This cross pin joins the upper ends of two scissor arms under a pallet truck's fork cover, and carries a roller at each end. All positions are from the fork's middle, the same on both sides.

- Arms: 10 mm thick, inner faces at 33.2 mm, eyes 16 mm with a 0.5 mm chamfer on the inner face. They must stay square to the pin and not turn on it.
- Rollers: bronze, bore 16.03 mm, from 43.4 to 68 mm. They turn freely and must not come off.
- Rails: the rollers run in slots of rails that lie between 56 and 68 mm.
- Cables begin at 75 mm.
- Load: 1.5 kN on each roller if the cover jams, half of that in normal use.
- Motion: about 45 mm of rolling at each lift, 60 lifts a day.
- Need: 800 a year.

The arms need a fixed spacing, so the pin has a 20 mm body, 66.4 mm long, whose shoulders set it. Beside each shoulder a seat of 16.03 mm, 9.5 long, takes the arm as a press fit. Beyond it the journal is 15.96 mm. The arm slips over that freely and is pressed only over its last stretch, and the roller gets 0.07 mm of play on it.

A circlip groove begins at 68.5 mm, half a millimetre beyond the roller. The pin ends at 71.5, which keeps it 3.5 mm from the cables.

The load acts in the middle of the rail, 18.8 mm outside the arm: 1.5 kN × 18.8 mm = 28 N m, or about 71 MPa in the journal. Quenched and tempered 42CrMo4 takes that easily and gives the bronze a firm surface to run on. The pin is turned and grooved from bar, then ground on its seats and journals. The radius that grinding leaves at the shoulders is held to 0.4 mm, so that the chamfer of the arm's eye clears it.

CAD program (CadQuery, mm):

```python
"""Roller pin."""

import cadquery as cq

ARM_T = 10
PIN_D = 16
PIN_BODY = 20
PRESS, PIN_PLAY = 0.03, 0.04
WASHER_T, ARM_PLAY = 1.2, 0.2  # a second pair of arms lies between these arms and the rails; the gap on each side of it holds a thrust washer, picked to suit the rolled plate, and this end play
RAIL_X = 56
RAIL_T = 12
ARM_PITCH = ARM_T + WASHER_T + ARM_PLAY
INNER_ARM_X = RAIL_X - 2 * ARM_PITCH
CLIP_GROOVE, CLIP_SLOT, CLIP_EDGE = 15.2, 1.3, 1.7  # DIN 471; the groove is 1.3 for 1.1
CLIP_ROOM = 0.5  # beside arms and rails, whose plate may be 5 % over


def pin(d, half, clipped=False):
    """half: from the middle to an end, or to a circlip's groove."""
    part = (
        cq.Workplane("XY")
        .circle((d - PIN_PLAY) / 2)
        .extrude(half + (CLIP_SLOT + CLIP_EDGE) * clipped, both=True)
        .edges("%CIRCLE")
        .chamfer(0.5)
    )
    if clipped:
        groove = (
            cq.Workplane("XY", origin=(0, 0, half))
            .circle((d + 2) / 2)
            .circle(CLIP_GROOVE / 2)
            .extrude(CLIP_SLOT)
        )
        part = part.cut(groove).cut(groove.mirror("XY"))
    return part


PIN_SEAT_L = ARM_T - 0.5
TOP_CLIP_X = RAIL_X + RAIL_T + CLIP_ROOM
shoulder = INNER_ARM_X
half = TOP_CLIP_X
clipped = True

seat = cq.Workplane("XY").circle((PIN_D + PRESS) / 2).extrude(shoulder + PIN_SEAT_L, both=True)
body = cq.Workplane("XY").circle(PIN_BODY / 2).extrude(shoulder, both=True)

result = pin(PIN_D, half, clipped).union(seat).union(body)
```
